A gloved hand turns this knob a quarter turn to free a cabinet door, against a peak of 0.6 N m. Heights are from the door's front face. Round the shaft lie a fixed flange, 22 mm in diameter and 4 mm high, and a turning collar, 12 mm in diameter, whose top is at 6 mm. The 8 mm shaft continues to 15 mm and has a flat 3.5 mm from its axis, from 7 mm upward, facing the hinge side when latched. The knob must show its position at a glance, pointing down when latched, and must not rub on the door. It is wiped with 70% ethanol. We make 500 a year and have no moulds.

Without a mould, the knob is milled from black acetal, which cuts cleanly and bears ethanol.

It is 38 mm across. Finger and thumb press on its wing about 14 mm from the axis, so 0.6 N m needs 600/28 = 21 N from each. A 7 mm thick wing rises from the 14 mm body to 22 mm and gives a gloved hand something to grip. The coves beside it have 8 mm radii, which a ball cutter leaves.

A recess underneath, 24 mm wide and 5 mm deep, sits on the collar. This holds the knob 1 mm off the door and clears the fixed flange by 1 mm all round. The 8 mm bore is 15 mm deep, 1 mm more than the shaft reaches.

An M4 set screw enters 10.5 mm from the door's face, where it meets the flat. A pointer stands 2 mm beyond the rim, at right angles to the set screw, and so points down when latched. The wing runs in line with the pointer, upright when latched and level when open, and so shows the knob's position at a glance. A wing across the pointer would lie level when latched and leave only the 2 mm point to show it.

The part in FreeCAD (millimetres):

```python
"""Door knob. Its underside is z = 0, 1 mm in front of the door; when latched, y points up and the hinges lie towards -x."""

from math import acos, cos, degrees, radians, sin

import FreeCAD as App
import Part
from FreeCAD import Vector

SPINDLE_D = 8
DOOR_KNOB = (38, 21, -90, SPINDLE_D)
KNOB_BODY, KNOB_H, WING_W, WING_ARCH, COVE_R = 14, 22, 7, 65, 8
RECESS_D = 24
RECESS_H = 5
KNOB_BORE = 15
GRUB_Z = 9.5
X = Vector(1, 0, 0)
SIDES = (-1, 1)


def knob_outline(d, reach, bearing):
    """Where the pointer leaves the rim, its tip, and where it meets the rim again."""
    spread = degrees(acos(d / 2 / reach))
    return [Vector(r * cos(radians(bearing + a)), r * sin(radians(bearing + a)), 0) for r, a in ((d / 2, -spread), (reach, 0), (d / 2, spread))]


def cove(d, s):
    """The space beside the wing on side s, with a round of COVE_R at its foot."""
    def point(y, z):
        return Vector(-d, s * y, z)

    wall = WING_W / 2
    top = KNOB_BODY + 2 * COVE_R
    start = point(wall + COVE_R, KNOB_BODY)
    end = point(wall + COVE_R, top)
    arc = Part.Arc(start, point(wall, KNOB_BODY + COVE_R), end).toShape()
    lines = Part.makePolygon([end, point(wall + d, top), point(wall + d, KNOB_BODY), start])
    return Part.Face(Part.Wire([arc] + lines.Edges)).extrude(X * (2 * d))


def knob(d, reach, bearing, shaft):
    """A round knob with a pointer and an arched wing between two coves."""
    outline = knob_outline(d, reach, bearing)
    back = Vector(-d / 2 * cos(radians(bearing)), -d / 2 * sin(radians(bearing)), 0)
    rim = Part.Arc(outline[-1], back, outline[0]).toShape()
    profile = Part.Face(Part.Wire([rim] + Part.makePolygon(outline).Edges))
    body = profile.extrude(Vector(0, 0, KNOB_H))

    arch = Part.makeCylinder(WING_ARCH, 2 * d, Vector(0, -d, KNOB_H - WING_ARCH), Vector(0, 1, 0))
    coves = [cove(d, s) for s in SIDES]
    for tool in [arch] + coves:
        tool.rotate(Vector(0, 0, 0), Vector(0, 0, 1), bearing)  # the wing runs in line with the pointer
    body = body.common(arch)
    for tool in coves:
        body = body.cut(tool)

    body = body.cut(Part.makeCylinder(RECESS_D / 2, RECESS_H))
    body = body.cut(Part.makeCylinder(shaft / 2, KNOB_BORE))
    body = body.cut(Part.makeCylinder(2, d, Vector(0, 0, GRUB_Z), X * -1))
    return body.removeSplitter()


result = knob(*DOOR_KNOB)
Part.show(result)
```
